- Sits between a bearing retainer and a housing and sets where the bearing's outer ring stops.
- One goes at each end of a shaft. Together the two set 0.1 mm end play; the difference between them centres a gear wheel.
- Retainer: 192 mm flange, with a 124.95 mm spigot that passes through the shim.
- Housing: flat face, split across the bore, with six M10 threads on a 158 mm circle.
- The gap to fill is nominally 1 mm and differs from unit to unit. It is measured at assembly.
- Load: clamping by the screws only.
- The joint must keep grease in, with a film of sealant.
- 100 a year.

Each gap is known only once the bearings are in, so the thickness has to be set at assembly. A stack of foils could do that, but every layer adds another joint to seal and can trap dirt. I use one solid ring, laser-cut thick from DC01 sheet and ground to the measured size, nominally 1 mm.

It covers the retainer's whole 192 mm flange. The clamping force is then spread evenly, and an unbroken ring bridges the split in the housing. The 126 mm bore clears the spigot by about 0.5 mm all round, so the spigot alone centres the retainer. Six 11 mm holes pass the M10 screws.

Soft sheet steel is enough, because the ring is only squeezed between flat faces.

The model, in OpenSCAD:

```openscad
// Output shim.

$fn = 192;

OUT_BEARING = [70, 125, 33.25, 31, 27];
SHIM_T = 1;
SCREWS = 6;
SCREW_CLEAR = 11;
OUT_RETAINER_D = 192;
OUT_CIRCLE = 158;

d = OUT_RETAINER_D;
bore = OUT_BEARING[1];
circle_d = OUT_CIRCLE;

module screw_circle(d) {
    for (i = [0 : SCREWS - 1])
        rotate(90 + i * 360 / SCREWS)
            translate([d / 2, 0])
                children();
}

module shim() {
    linear_extrude(SHIM_T)
        difference() {
            circle(d = d);
            circle(r = bore / 2 + 0.5);
            screw_circle(circle_d)
                circle(d = SCREW_CLEAR);
        }
}

shim();
```
